Thumb and finger hold this axle still, through two screwed-in buttons, while a spinner turns round it. Heights are from the spinner's middle plane. It carries a sun gear (7 mm bore, 2.5 mm wide, rear face at −1.26 mm) that must not turn on it, and four bearing inner rings of 6.35 mm bore and 8.3 mm outside, at 2.24 to 7.00 and 8.37 to 13.13 mm on each side. The front rings, with loose spacers, are clamped between the front button and the sun. The back rings must float at least 0.3 mm each way. Each button has an M4 stud 7 mm long, threaded beyond its first 1.5 mm, and an 8.2 mm seat. A 30 N pinch must bypass the balls; 2,000 a year, in damp hands.

The pinch needs a solid path that misses the back bearings, so the axle gets a collar behind the sun. The front button squeezes everything against it. The collar is 8.2 mm across and 0.63 mm long, ending 0.35 mm short of the nearest back ring.

The two ends differ. The front one stops at 12.53 mm, 0.6 mm below the ring's face, so the button presses the ring. The back one runs to −13.48 mm, 0.35 mm past its ring, so that button seats on the axle.

It is turned from stainless 303 at 6.33 mm, a slip fit in the bearings. A 2.2 mm knurled band, 7.02 mm before knurling, grips the sun. A 3.3 mm hole runs through, tapped M4 for 9 mm from each end. The small 4.4 mm thread mouths leave enough end face for the back button: about 12 mm², or 2.4 MPa at 30 N.

The part in FreeCAD (millimetres):

```python
"""Axle."""

import FreeCAD as App
import Part
from FreeCAD import Vector

bearing_bore = 6.35
bearing_w = 4.762
flange_w = 1.143
post_d = bearing_bore - 0.02  # slip fit in the R188
thread_d = 4
tap_drill = 3.3
gear_w = 2.5
sun_bore = 7
ring_t = 3
lead_in = 0.2
spacer_d = 8.2
spacer_l = 2.25
shim_l = 1
tip_gear_z = ring_t / 2 + spacer_l + bearing_w / 2
frame_z = tip_gear_z + bearing_w / 2 + shim_l
carrier_z = bearing_w / 2 + shim_l
tap_l = 9
axle_short, end_play, axle_mouth_d = 0.6, 0.35, 4.4
button_z = frame_z - flange_w + bearing_w
axle_ends = (button_z - axle_short, -button_z - end_play)
sun_z = carrier_z - flange_w - shim_l - gear_w / 2
axle_collar = (sun_z - gear_w / 2, flange_w - carrier_z + end_play)
knurl_d, knurl_l = sun_bore + 0.02, 2.2  # before knurling: the straight crests rise 0.1 and cut into the sun


def post(ends, collar, mouth):
    """A sleeve for R188 bearings, with a collar, tapped M4 from both ends."""
    top, bottom = ends
    ring = Part.makeCylinder(spacer_d / 2, collar[0] - collar[1], Vector(0, 0, collar[1]))
    sleeve = Part.makeCylinder(post_d / 2, top - bottom, Vector(0, 0, bottom))
    rims = [e for e in sleeve.Edges if isinstance(e.Curve, Part.Circle)]
    sleeve = sleeve.makeChamfer(lead_in, rims).fuse(ring)
    sleeve = sleeve.cut(Part.makeCylinder(tap_drill / 2, top - bottom, Vector(0, 0, bottom)))
    for z, inward in ((top, Vector(0, 0, -1)), (bottom, Vector(0, 0, 1))):
        start = Vector(0, 0, z)
        sleeve = sleeve.cut(Part.makeCylinder(thread_d / 2, tap_l, start, inward))
        sleeve = sleeve.cut(Part.makeCone(mouth / 2, 0, mouth / 2, start, inward))
    return sleeve


base = Vector(0, 0, axle_collar[0])
knurl = Part.makeCylinder(knurl_d / 2, knurl_l, base)
top_rim = [
    e
    for e in knurl.Edges
    if isinstance(e.Curve, Part.Circle) and e.Curve.Center.z > base.z + knurl_l / 2
]
knurl = knurl.makeChamfer(lead_in, top_rim)
knurl = knurl.cut(Part.makeCylinder(tap_drill / 2, knurl_l, base))

result = knurl.fuse(post(axle_ends, axle_collar, axle_mouth_d)).removeSplitter()
Part.show(result)
```
